Design the bonnet of a toy car, which also has to carry a door mirror outside each side wall. Take the middle of the wall slots as datum: the walls' inner faces are 41 mm apart, each wall is 2 mm thick, and each has one slot for a 2 mm sheet, 1.92 mm wide and 8.4 mm long between its bulged ends; the mirrors have jaws 1.92 mm wide and 6 mm deep and want an edge to grip about 31 mm from the centre line. It may run up to 60 mm forward, should show a cut-out pattern that marketing can change, is pushed together by children without glue, and is needed 20,000 times a year.

Mirrors outside the walls would normally need brackets. Here the plate's own ears pass through the wall slots and run on to 31.5 mm from the centre line, so one piece of 2 mm plywood is bonnet, cross-tie and mirror arm.

Each ear is 8.5 mm wide at the wall and tapers by 0.3 mm a side toward its tip. Only the root bites on the slot's ends; the rest meets just the pinch on its thickness and guides the wall on.

The front edge is bowed, reaching 53 mm forward in the middle and 46.5 mm at the corners. The rear edge is hollowed by 3 mm.

Nine hearts of 8 mm form the pattern, in three rows with the middle row reversed. Rows 10.5 mm apart leave about 3.5 mm of wood between hearts 7.8 mm wide, as their widest places don't line up. Laser cutting makes a new pattern a matter of a new drawing.

The part in CadQuery (millimetres):

```python
"""Bonnet. It lies flat on z = 0 and its front points to -x; the middle of the wall slots is at (0, 0, 1)."""

from math import cos, radians, sin, sqrt
import cadquery as cq

PLY = 2
INNER = 20.5  # half the room between the side plates
OUTER = INNER + PLY
BONNET_TIP, BONNET_CORNER = -53, -46.5
BONNET_SCOOP = 3  # hollow of the rear edge
EAR_W, EAR_TIP = 8.5, 31.5
EAR_TAPER = 0.3  # a side, so that only the root bites in the slot
HEART_L, HEART_LOBE_R, HEART_LOBE_Y, HEART_CHEEK = 8, 2.1, 1.8, 104  # the flank leaves the lobe at that angle
HEART_X, HEART_PITCH, HEART_ROW = -26, 14, 10.5


def heart():
    """A heart that points to -x."""
    tip, lobe_x = -HEART_L / 2, HEART_L / 2 - HEART_LOBE_R
    cleft = (lobe_x + sqrt(HEART_LOBE_R**2 - HEART_LOBE_Y**2), 0)
    cheek = (
        lobe_x + HEART_LOBE_R * cos(radians(HEART_CHEEK)),
        HEART_LOBE_Y + HEART_LOBE_R * sin(radians(HEART_CHEEK)),
    )
    return (
        cq.Workplane("XY")
        .moveTo(*cleft)
        .threePointArc((lobe_x, HEART_LOBE_Y + HEART_LOBE_R), cheek)
        .tangentArcPoint((tip, 0), relative=False)
        .mirrorX()
        .extrude(PLY)
    )


rear, tip = EAR_W / 2, EAR_W / 2 - EAR_TAPER
ear = [(-rear, INNER), (-rear, OUTER), (-tip, EAR_TIP), (tip, EAR_TIP), (rear, OUTER), (rear, INNER)]

bonnet = (
    cq.Workplane("XY")
    .moveTo(BONNET_CORNER, -INNER)
    .threePointArc((BONNET_TIP, 0), (BONNET_CORNER, INNER))
    .polyline(ear, includeCurrent=True)
    .threePointArc((rear - BONNET_SCOOP, 0), (rear, -INNER))
    .polyline([(x, -y) for x, y in reversed(ear[:-1])], includeCurrent=True)
    .close()
    .extrude(PLY)
)

forward = heart().val()
backward = forward.rotate(cq.Vector(0, 0, 0), cq.Vector(0, 0, 1), 180)
hearts = cq.Workplane("XY", origin=(HEART_X, 0, 0))
bonnet = bonnet.cut(
    hearts.rarray(HEART_PITCH, 2 * HEART_ROW, 3, 2).eachpoint(lambda loc: forward.moved(loc))
).cut(
    hearts.rarray(HEART_PITCH, 1, 3, 1).eachpoint(lambda loc: backward.moved(loc))
)

result = bonnet
```
